Background: a two-part steel track is drawn tight round a coated pipe. At each seam two end blocks face each other and carry the pull. Heights count from the coating (radius 513 mm), sideways sizes from the track's centreline.

Requirements:
- Stand on the coating and carry the strip's underside at height 16. The strip is 3 mm thick and has a 12.4 mm wide slot on its centreline.
- Take four M4 screws through the strip, 8 mm behind its end, at ±16 and ±30.
- Take a captive M6 screw across the seam at height 17.5, with 16 mm of thread and a thinner shank; 2.5 kN.
- Line both ends up with two 6 mm dowels at ±40, height 7. Spacers hang on them, held by one M3 screw midway at the same height.
- Stay within 55 mm each side; wheels pass beyond.
- Outdoors, wet. 80 a year.

The pull has to act in the middle of the strip's thickness, or it would bend the strip's ends. So the block keeps a 12 mm boss in its middle, 24 mm high, which rises through the slot and holds the M6 thread at 17.5 mm.

It is milled from 304, 16 mm thick along the pull and 96 mm wide. Beside the boss the top is cut down to the strip's underside and tilted 1.2° to follow its curve. Four M4 threads hold the strip's screws, which share the 2.5 kN, 625 N each. The M6 thread is 16 mm long, as long as the screw's own, so the screw can be run right through one block and then turns freely on its thin shank.

One dowel hole is 5.98 mm for a press fit, the other 6.05 mm to slide. Turned half round, an identical block puts its sliding hole opposite the pressed dowel, so a single pattern serves all the ends.

The model, in build123d:

```python
"""Band lug. It stands on the pipe under the band's end; x = 0 faces the seam."""

import math
from build123d import *

PIPE_R = 510
COAT_T = 3
BAND_T = 3
STAND_OFF_H = 16
STAND_OFF_L = 96
BAND_R = PIPE_R + COAT_T + STAND_OFF_H  # inside
SEAM_GAP = 7
LUG_L, LUG_BOSS, LUG_H, LUG_SCREWS = 16, 12, 24, (-30, -16, 16, 30)
LUG_ANGLE = math.degrees((SEAM_GAP + LUG_L) / 2 / BAND_R)  # from the seam to the lug's middle
DRAW_Z = STAND_OFF_H + BAND_T / 2
SEAM_PIN = 6
SEAM_PIN_Y = 40
SEAM_PIN_Z = 7
SEAM_PIN_HOLES = (SEAM_PIN - 0.02, SEAM_PIN + 0.05)  # press fit and sliding fit
THREADS = {3: (0.5, 2.5, 3.4), 4: (0.7, 3.3, 4.5), 5: (0.8, 4.2, 5.5), 6: (1, 5, 6.6), 8: (1.25, 6.8, 9)}
LEAD_IN = 0.5
UP, DOWN = (Align.CENTER, Align.CENTER, Align.MIN), (Align.CENTER, Align.CENTER, Align.MAX)
X = Vector(1, 0, 0)
Y = Vector(0, 1, 0)


def tan(angle):
    return math.tan(math.radians(angle))


def aim(at, way, across=None):
    """The place at a point whose z points that way."""
    return Location(Plane(origin=at, x_dir=across or (Y if abs(Vector(way).X) > 0.9 else X), z_dir=way))


def spoke(angle, y, r):
    """The place at radius r from the pipe's axis, with z pointing outward."""
    return Rot(0, angle, 0) * Pos(0, y, r)


def turned(*outline):
    """A solid of revolution about z, from its (radius, z) outline."""
    with BuildPart() as solid:
        with BuildSketch(Plane.XZ):
            Polygon(*outline, align=None)
        revolve(axis=Axis.Z)
    return solid.part


def plain_hole(d, depth):
    Cylinder(d / 2, depth, align=DOWN, mode=Mode.SUBTRACT)


def drilled_hole(d, depth, point=140):
    add(turned((0, 0), (d / 2, 0), (d / 2, -depth), (0, -depth - d / 2 / tan(point / 2))), mode=Mode.SUBTRACT)


def seat(d, depth):
    add(turned((0, 0), (d / 2 + LEAD_IN, 0), (d / 2, -LEAD_IN), (d / 2, -depth), (0, -depth)), mode=Mode.SUBTRACT)


def tapped_hole(m, depth):
    pitch, drill, _ = THREADS[m]
    plain_hole(m, depth)
    drilled_hole(drill, depth + 2 * pitch)


LUG_SEAT = Pos(-SEAM_GAP / 2, 0, -PIPE_R - COAT_T) * spoke(LUG_ANGLE, 0, BAND_R - 0.03)

with BuildPart() as lug:
    Box(LUG_L, STAND_OFF_L, LUG_H, align=(Align.MIN, Align.CENTER, Align.MIN))
    with Locations(*[LUG_SEAT * Pos(0, side * (STAND_OFF_L + LUG_BOSS) / 2) for side in (-1, 1)]):
        Box(2 * LUG_L, STAND_OFF_L, LUG_H, align=UP, mode=Mode.SUBTRACT)
    with Locations(*[LUG_SEAT * Pos(0, y) for y in LUG_SCREWS]):
        tapped_hole(4, 9)
    with Locations(aim((0, 0, DRAW_Z), -X)):
        plain_hole(6, LUG_L)  # M6
    with Locations(aim((0, 0, SEAM_PIN_Z), -X)):
        plain_hole(3, LUG_L)  # M3, for the shims
    for side, d in zip((1, -1), SEAM_PIN_HOLES):
        with Locations(aim((0, side * SEAM_PIN_Y, SEAM_PIN_Z), -X)):
            seat(d, LUG_L)

result = lug.part
```
